A 24 g indoor flying toy hovers on four blades, and this one belongs to the counter-clockwise rotor. There are two per toy: 600,000 a year.

Measure from the blade's pivot, which is 11.5 mm from the mast. The pivot is a 2 mm post in a slot 1.6 mm high. A fixed block stands 2.9 mm inward of the pivot, and the blade must come to rest on it when folded back by 90°. A stop lug, starting 1.9 mm outward, meets the neck along a line 0.4 mm ahead of the pivot, at 8.5° of forward swing. The lug is hollowed to a radius of 2.9 mm about the pivot, and both lug and slot end 4.5 mm outward.

The rotor hovers at 2,500 rpm and reaches 3,050 on a full cell. Each blade lifts 0.06 N in hover and about 0.08 N at most. Power is scarce, so use the room well: the packing tray allows 80 mm from the mast, and the tips should keep some distance from its wall.

It will strike fingers and furniture at full speed.

Being hit at full speed settles the material: polypropylene bends where stiffer plastics crack, and it is light. The blade reaches 59.2 mm from its pivot, or 71 mm from the mast, which leaves 9 mm to the tray.

The leaf is 0.7 mm thick, enough for the melt to reach the tip. It is nearly 16 mm wide at the shoulder and 10 mm at the tip. Beyond the twisted root, one cambered section runs to the tip. As the trailing edge tapers, the pitch falls from about 23° to 19°, with no further twist to cut into the mould.

The eye is 1.4 mm thick, with 0.1 mm of play on each face, and its 2.2 mm hole turns freely on the post. At 3,050 rpm the blade's 0.5 g pulls with 2 N. Over the eye's 4.5 mm² beside the hole, that is 0.4 MPa.

The neck's edges lie 0.4 mm ahead and 2.9 mm behind, to meet the two stops. A flat on the eye's inner end keeps the gate's stub off the block.

The part in FreeCAD (millimetres):

```python
"""Lower blade."""

import math
import FreeCAD as App
import Part
from FreeCAD import Vector

FLOAT = 0.1  # at each face of the eye, and round the post
LAYER = 1.6
BLOCK_END = 8.6
PIVOT_X = 11.5
PIVOT_D = 2
EYE_R, NECK_LEAD, NECK_END = 2.7, 0.4, 4.6
GATE_FLAT = 0.5  # off the eye's inner end, so that the gate's stub clears the grip's block
BLADE_L, TWIST_END = 59.2, 10
BLADE_T = 0.7  # thick enough for the melt to reach the tip
SHOULDER_X, SHOULDER_LEAD, SHOULDER_TRAIL = 12.5, 4, -11.8
TIP_LEAD, TIP_TRAIL = 3.2, -6.5
CREST_Z, CREST_SLOPE, CAMBER = 2.4, 0.16, 0.0165  # the mean line at the leading edge, and its curve
DROOP = 2.4  # the leaf hangs by this angle


def sin(angle):
    return math.sin(math.radians(angle))


def cos(angle):
    return math.cos(math.radians(angle))


BLADE_CHORD = [-14, -9, -4, 1, 6]
BLADE_STATIONS = [NECK_END + (TWIST_END - NECK_END) * k / 4 for k in range(5)]


def blade_line(x, face):
    """Points across the blade at x: face +1 on its back, -1 on its underside, 0 on its mean line."""
    t = (x - NECK_END) / (TWIST_END - NECK_END)
    blend, points = t * t * (3 - 2 * t), []
    for y in BLADE_CHORD:
        aft = y - SHOULDER_LEAD
        z = CREST_Z + CREST_SLOPE * aft - CAMBER * aft * aft + face * BLADE_T / 2 * math.hypot(1, CREST_SLOPE - 2 * CAMBER * aft)
        flat = LAYER / 2 + face * (LAYER / 2 - FLOAT)
        points.append(Vector(x, y, flat + blend * (z - flat)))
    return points


def spline(points):
    curve = Part.BSplineCurve()
    curve.interpolate(points)
    return curve.toShape()


neck_trail = BLOCK_END - PIVOT_X
corners = [(0, NECK_LEAD, 0), (NECK_END, NECK_LEAD, 0.4), (NECK_END + 0.8, SHOULDER_LEAD, 2.5), (BLADE_L - 0.8, TIP_LEAD, 1.5), (BLADE_L, TIP_TRAIL, 2.5),
           (SHOULDER_X, SHOULDER_TRAIL, 3), (NECK_END + 2.4, neck_trail, 4), (1.5, neck_trail, 0), (0, 0.1 - EYE_R, 0)]

sections = []
for x in BLADE_STATIONS:  # the flat root twists into the cambered leaf
    back, under = blade_line(x, 1), blade_line(x, -1)
    sections.append(Part.Wire([
        spline(back),
        Part.LineSegment(back[-1], under[-1]).toShape(),
        spline(under[::-1]),
        Part.LineSegment(under[0], back[0]).toShape(),
    ]))
twist = Part.makeLoft(sections, True, False, False, 8)
end = max(twist.Faces, key=lambda f: f.CenterOfMass.x)
leaf = end.extrude(Vector(cos(DROOP), 0, -sin(DROOP)) * BLADE_L)
root = Part.makeBox(2 * NECK_END, BLADE_CHORD[-1] - BLADE_CHORD[0], LAYER - 2 * FLOAT, Vector(-NECK_END, BLADE_CHORD[0], FLOAT))
blade = twist.fuse([leaf, root]).removeSplitter()

outline = [Vector(x, y, -10) for x, y, _ in corners]
plan = Part.Face(Part.makePolygon(outline + outline[:1])).extrude(Vector(0, 0, 20))
for x, y, radius in corners:
    if radius:
        plan = plan.makeFillet(radius, [e for e in plan.Edges if math.hypot(e.CenterOfMass.x - x, e.CenterOfMass.y - y) < 0.001])
plan = plan.fuse(Part.makeCylinder(EYE_R, 20, Vector(0, 0, -10))).removeSplitter()
plan = plan.cut(Part.makeBox(EYE_R, 2 * EYE_R, 20, Vector(GATE_FLAT - 2 * EYE_R, -EYE_R, -10)))
plan = plan.cut(Part.makeCylinder(PIVOT_D / 2 + FLOAT, 20, Vector(0, 0, -10)))

result = blade.common(plan).removeSplitter()
Part.show(result)
```
